Under the slats of a plasma table lies a shallow pan of water, 1620 mm wide outside and 3120 long without its ends. It is made as two equal halves, joined across the middle; please design the half. We need 120 a year.

The half rests on four bearers, each 40 wide, at 255 and 765 mm either side of the centreline. Flat end plates, 3 mm thick, close the pan. Three combs stand on the floor of each half, 290, 870 and 1450 mm from the joint, and hold the slats.

Water stands 48 mm deep. The slats' tops are 68 mm above the bearers, and sheets slide in over the pan, so nothing may reach that height. The plate's weight, 6.1 kN on each half, comes down through the combs, which bridge from bearer to bearer. The pan carries the 100 A cutting current, and must be watertight.

Floor and sides are one sheet, folded up along both edges, so the only seams are the joint in the middle and the end plates. The bend lines are 1560 mm long and fit a common 2 m press brake; a pan in one piece would need one of over 3 m.

The sides are 60 mm high outside. Over a 3 mm floor and 48 mm of water that leaves 9 mm of freeboard, and the edge stays 8 mm below the slats' tops.

The material is 3 mm S235, the same thickness as the end plates, which suits a tight weld. The combs carry the plate, so between bearers the floor holds only water: 0.00047 N/mm² over 470 mm gives about 7 MPa.

The floor is left plain, without holes or beads, so water and sludge can move freely. The combs are welded on before the pan is coated, and are masked so that they stay bare where the slats rest; so the cutting current passes through bare metal.

The model, in FreeCAD:

```python
"""Water pan. Half of the trough; the halves and the two ends are welded tight. It is filled to 48 deep, over the combs.

The origin is on the floor's underside, in the middle of the half's width and length; the joint is 780 from it along y.
"""

import FreeCAD as App
import Part
from FreeCAD import Vector

PAN = (1620, 3120, 60)
PAN_T = 3


def long_edges(shape, z):
    """The edges along y at height z."""
    return [e for e in shape.Edges if abs(e.CenterOfMass.y) < 0.01 and abs(e.CenterOfMass.z - z) < 0.01]


def channel(width, side, t, length):
    """A folded U with its back on z = 0, centred along y; the inside radius is one thickness."""
    x = width / 2
    points = [(-x, side), (-x, 0), (x, 0), (x, side), (x - t, side), (x - t, t), (t - x, t), (t - x, side)]
    section = Part.makePolygon([Vector(px, -length / 2, pz) for px, pz in points + points[:1]])
    sheet = Part.Face(section).extrude(Vector(0, length, 0))
    sheet = sheet.makeFillet(2 * t, long_edges(sheet, 0))
    return sheet.makeFillet(t, long_edges(sheet, t))


width, length, depth = PAN

result = channel(width, depth, PAN_T, length / 2)
Part.show(result)
```
